This is the structural piece inside a robot hand's palm. Datum: wrist axis at the collar's top; x to the little finger, y out of the palm, z to the fingertips.
- Wrist: seat at z = 2, four M3 screws on a 17 mm square, 2 mm dowel at (0,-10.5), central cable.
- Four knuckle housings, fitted from behind. Pins (x,y,z): (-29.4,-0.4,81), (-10,-2.6,85), (10,-2.6,84), (29.4,-0.4,79); fan -6.5, -2, 2, 6°; roll -4, -1.5, 1.5, 4°. Tails 10.6 wide, seated 0.9 behind the pin; M2x8 countersunk screws 15 and 20.5 below it.
- Thumb axis x = -15, y = 7: hub z 9.1 to 14.1 between sleeves of 7 and 8 mm; motor mount at z = 17.1; gearhead 19 mm across, z 19.6 to 44.6.
- Circuit board 38 x 46.5, face y = -4.2, from z = 9.5.
- Two covers screw on.
- 200 N backward at z = 100.
- 1,000 yearly, indoors.

The load puts about 200 N x 98 mm = 20 N m on the wrist joint, through a thin palm. I mill the frame from 7075-T6: at 1,000 a year a casting die would still leave every seat to machine, in weaker metal.

The body is a 5 mm plate on a 30 x 27 mm foot, notched 11.4 mm wide for the cable. The housings drop into pockets from behind, about 2.9 mm deep at the outer fingers and 0.7 mm at the inner ones. Raised pads in front of the outer pockets bring every floor to 4.3 mm, so one 8 mm screw leaves 3.7 mm of thread everywhere.

Two shelves hold the thumb's sleeves above and below the hub. The gearhead lies in a round bed of 9.8 mm radius, 0.3 mm clear. Bed and board recess leave 0.8 mm between them; the load runs in the thicker metal beside it. A window lightens the middle.

CAD program (CadQuery, mm):

```python
"""Palm frame."""

import cadquery as cq

RING_H = 2
WRIST_SCREWS = [(x, y) for x in (-8.5, 8.5) for y in (-8.5, 8.5)]
WRIST_DOWEL = (0, -10.5)
SHELL_SCREWS, SHELL_HEAD_ROOM = [(-22, 17), (22, 17), (0, 60)], 4.6
COVER_SCREWS = [(22.5, 27), (22.5, 47), (0, 68), (-20.8, 69.7), (9, 13.3), (6, 53)]
FLOOR_T = 1.2
FLOOR_REACH = 1
PLATE_BACK, PLATE_FRONT, PAD_FRONT = -4.2, 0.8, 3
FOOT_W, FOOT_D, FOOT_TOP = 30, 27, 8
BOARD_W = 38
BOARD_Z0 = 9.5
BOARD_Z1 = 56
BOARD_RELIEF, BOARD_PAD_R = 0.6, 2.2  # the recess under and round the board, and the pads at its corners
BOARD_SCREWS = [(x, z) for x in (-16, 16) for z in (13, 53)]
FINGERS = {"Index": (-29.4, -0.4, 81, -6.5, -4), "Middle": (-10, -2.6, 85, -2, -1.5),
           "Ring": (10, -2.6, 84, 2, 1.5), "Little": (29.4, -0.4, 79, 6, 4)}  # x, y, z, fan, roll
DOWEL_D = 2
SIDE_PLAY = 0.1
LEAD_IN = 0.3
HOUSING_HALF = 5.3
TAIL_FACE = -0.9
TAIL_END = -23.5
TAIL_SCREWS = (-15, -20.5)
SWING_X = -15
SWING_Y = 7
SHELF_R, LOWER_SHELF_R, LOWER_SHELF, UPPER_SHELF = 7, 5.5, (6.6, 9), (14.2, 17.1)
GEARHEAD_D = 19
GEARHEAD_GAP = 0.3
BED_R, BED_Z0, BED_Z1, BED_CORNER_R = GEARHEAD_D / 2 + GEARHEAD_GAP, 18, 50, 2.1  # its bed in the frame, long enough to lift it off the shaft
MOUNT_SPIGOT = (11.5, 1)
SPIGOT_LEAD_IN = 0.2  # on that spigot and on its seat
MOUNT_ARM, MOUNT_SCREWS = (13.8, 4.8), [(11.6, -1.9), (11.6, 2.4)]  # the far corner of its arm, and its screws, from the swing axis
HUB_Z0 = 9.1
HUB_Z1 = 14.1
LOWER_BUSH, UPPER_BUSH, BUSH_FLANGE = (7, 2.5), (8, 2.5), (9.2, 0.6)  # diameter and length
LOWER_BUSH_Z, UPPER_BUSH_TOP = HUB_Z0 - SIDE_PLAY / 2 - LOWER_BUSH[1], HUB_Z1 + SIDE_PLAY / 2 + UPPER_BUSH[1]


def level(z=0):
    return cq.Workplane("XY", origin=(0, 0, z))


def front(y=0):
    """Sketch in (x, z); extrudes toward -Y."""
    return cq.Workplane("XZ", origin=(0, y, 0))


def outline(plane, *corners):
    """A polygon; a third number rounds that corner."""
    points = [c[:2] for c in corners]
    sketch = cq.Sketch().polygon(points + points[:1])
    for u, v, r in (c for c in corners if len(c) == 3):
        sketch = sketch.reset().vertices(cq.selectors.NearestToPointSelector((u, v, 0))).fillet(r)
    return plane.placeSketch(sketch.reset())


def block(plane, u0, u1, v0, v1, r=0):
    return outline(plane, *[(u, v, r) if r else (u, v) for u, v in ((u0, v0), (u1, v0), (u1, v1), (u0, v1))])


def lead_in(z, d, at, width=LEAD_IN):
    """The chamfer at the mouth of a bore that goes down from z."""
    return cq.Workplane(obj=cq.Solid.makeCone(d / 2 + width, d / 2, width, cq.Vector(*at, z), cq.Vector(0, 0, -1)))


def board_recess():
    """The main board's outline, less a pad at each of its screws."""
    (_, low), (x, high) = BOARD_SCREWS[0], BOARD_SCREWS[-1]
    wall, pad, low, high = BOARD_W / 2 + BOARD_RELIEF, x - BOARD_PAD_R, low + BOARD_PAD_R, high - BOARD_PAD_R
    half = [(pad, BOARD_Z0 - BOARD_RELIEF, 1.3), (pad, low, BOARD_PAD_R), (wall, low, 1.3), (wall, high, 1.3), (pad, high, BOARD_PAD_R), (pad, BOARD_Z1 + BOARD_RELIEF, 1.3)]
    return outline(front(PLATE_BACK), *half, *[(-u, v, r) for u, v, r in half[::-1]])


def finger_seat():
    """The pocket for a housing's tail and its screw holes, in the frame of the knuckle."""
    seat = block(front(TAIL_FACE), -HOUSING_HALF - 0.03, HOUSING_HALF + 0.03, TAIL_END - 1.6, 0, 1.6).extrude(3.7)
    for z in TAIL_SCREWS:
        seat = seat.union(
            cq.Workplane("XY", origin=(0, TAIL_FACE + 4.3, z))
            .polyline([(0, 1), (3.24, 1), (1.1, -1.14), (1.1, -5), (0, -5)])
            .close()
            .revolve(360, (0, 0, 0), (0, 1, 0))
        )
    return seat


swing, arm_end, (shelf, seat) = (SWING_X, SWING_Y), SWING_X + MOUNT_ARM[0], UPPER_SHELF

frame = outline(
    front(PLATE_FRONT), (-FOOT_W / 2, LOWER_SHELF[0]), (SWING_X - 5.5, LOWER_SHELF[0]), (-25.3, 14, 4), (-26, 38, 10), (-31.3, 56, 4), (-32.5, 69, 2), (-20, 73, 10), (0, 74, 10),
    (20, 71, 10), (32.5, 66.5, 2), (32, 54, 10), (28.5, 26, 10), (25.3, 14, 4), (FOOT_W / 2, LOWER_SHELF[0], 3.2), (FOOT_W / 2, RING_H),
).extrude(PLATE_FRONT - PLATE_BACK)
for x0, x1, z0, z1 in ((-30.8, -23.5, 57, 69), (23.5, 31.5, 55, 66.8)):
    frame = frame.union(block(front(PLATE_FRONT), x0, x1, z0, z1, 2).extrude(PLATE_FRONT - PAD_FRONT))
frame = frame.cut(
    outline(front(PLATE_FRONT), (arm_end, 16.5, 3.2), (17.5, 16.5, 3.2), (17.5, 49.5, 3.2), (-5.2, 49.5, 3.2), (-5.2, 36, 3.2), (arm_end, 32, 3.2))
    .extrude(PLATE_FRONT - PLATE_BACK)
)

frame = frame.union(block(level(RING_H), -FOOT_W / 2, FOOT_W / 2, -FOOT_D / 2, FOOT_D / 2, 4).extrude(LOWER_SHELF[1] - RING_H))
frame = frame.cut(block(level(FOOT_TOP), -FOOT_W, FOOT_W, -FOOT_D, PLATE_BACK).extrude(3))
# rebate for the palm cover's floor
rebate = level(RING_H).rect(FOOT_W + 1, FOOT_D + 1).extrude(FLOOR_T + 0.6)
rebate = rebate.cut(
    level(RING_H).rect(FOOT_W - 2 * FLOOR_REACH, FOOT_D - 2 * FLOOR_REACH).extrude(FLOOR_T + 0.6).edges("|Z").fillet(3)
)
frame = frame.cut(rebate)
frame = frame.cut(block(level(RING_H), -5.7, 5.7, 3, FOOT_D, 2).extrude(LOWER_SHELF[1]))

for (z0, z1), r in ((LOWER_SHELF, LOWER_SHELF_R), (UPPER_SHELF, SHELF_R)):
    frame = frame.union(block(level(z0), SWING_X - r, SWING_X + r, PLATE_FRONT, SWING_Y).extrude(z1 - z0))
    frame = frame.union(level(z0).moveTo(*swing).circle(r).extrude(z1 - z0))
frame = frame.union(block(level(shelf), SWING_X, arm_end, PLATE_FRONT, SWING_Y + MOUNT_ARM[1]).extrude(seat - shelf))
# the way of a shell screw past the shelf
frame = frame.cut(block(front(PLATE_FRONT), SWING_X - BED_R, SWING_X - LOWER_SHELF_R, shelf, seat).extrude(-2 * SHELF_R))
frame = frame.cut(front(PLATE_FRONT).moveTo(*SHELL_SCREWS[0]).circle(SHELL_HEAD_ROOM / 2).extrude(-2 * SHELF_R))
frame = frame.cut(level(shelf).center(*swing).pushPoints(MOUNT_SCREWS).circle(2.2 / 2).extrude(seat - shelf))
frame = frame.cut(level(BED_Z0).moveTo(*swing).circle(BED_R).extrude(BED_Z1 - BED_Z0).edges("%CIRCLE").fillet(BED_CORNER_R))

frame = frame.cut(level(LOWER_BUSH_Z).moveTo(*swing).circle(LOWER_BUSH[0] / 2).extrude(LOWER_BUSH[1]))
frame = frame.cut(level(LOWER_BUSH_Z).moveTo(*swing).circle((LOWER_BUSH[0] - 0.6) / 2).extrude(RING_H - LOWER_BUSH_Z))
frame = frame.cut(lead_in(LOWER_SHELF[1], LOWER_BUSH[0], swing))
frame = frame.cut(level(HUB_Z1).moveTo(*swing).circle(UPPER_BUSH[0] / 2).extrude(UPPER_BUSH[1]))
frame = frame.cut(level(seat).moveTo(*swing).circle(MOUNT_SPIGOT[0] / 2).extrude(UPPER_BUSH_TOP - BUSH_FLANGE[1] - seat))
frame = frame.cut(lead_in(UPPER_BUSH_TOP - BUSH_FLANGE[1], UPPER_BUSH[0], swing))
frame = frame.cut(lead_in(seat, MOUNT_SPIGOT[0], swing, SPIGOT_LEAD_IN))

frame = frame.cut(board_recess().extrude(-BOARD_RELIEF))
frame = frame.cut(front(PLATE_FRONT).pushPoints(BOARD_SCREWS + COVER_SCREWS).circle(2 / 2).extrude(7))
frame = frame.cut(front(PLATE_FRONT).pushPoints(SHELL_SCREWS).circle(2.4 / 2).extrude(7))
frame = frame.cut(level(RING_H).pushPoints(WRIST_SCREWS).circle(3 / 2).extrude(8))
frame = frame.cut(level(RING_H).moveTo(*WRIST_DOWEL).circle(DOWEL_D / 2).extrude(FOOT_TOP - RING_H))

for x, y, z, fan, roll in FINGERS.values():
    frame = frame.cut(
        finger_seat()
        .rotate((0, 0, 0), (0, 0, 1), roll)
        .rotate((0, 0, 0), (0, 1, 0), fan)
        .translate((x, y, z))
    )

result = frame
```
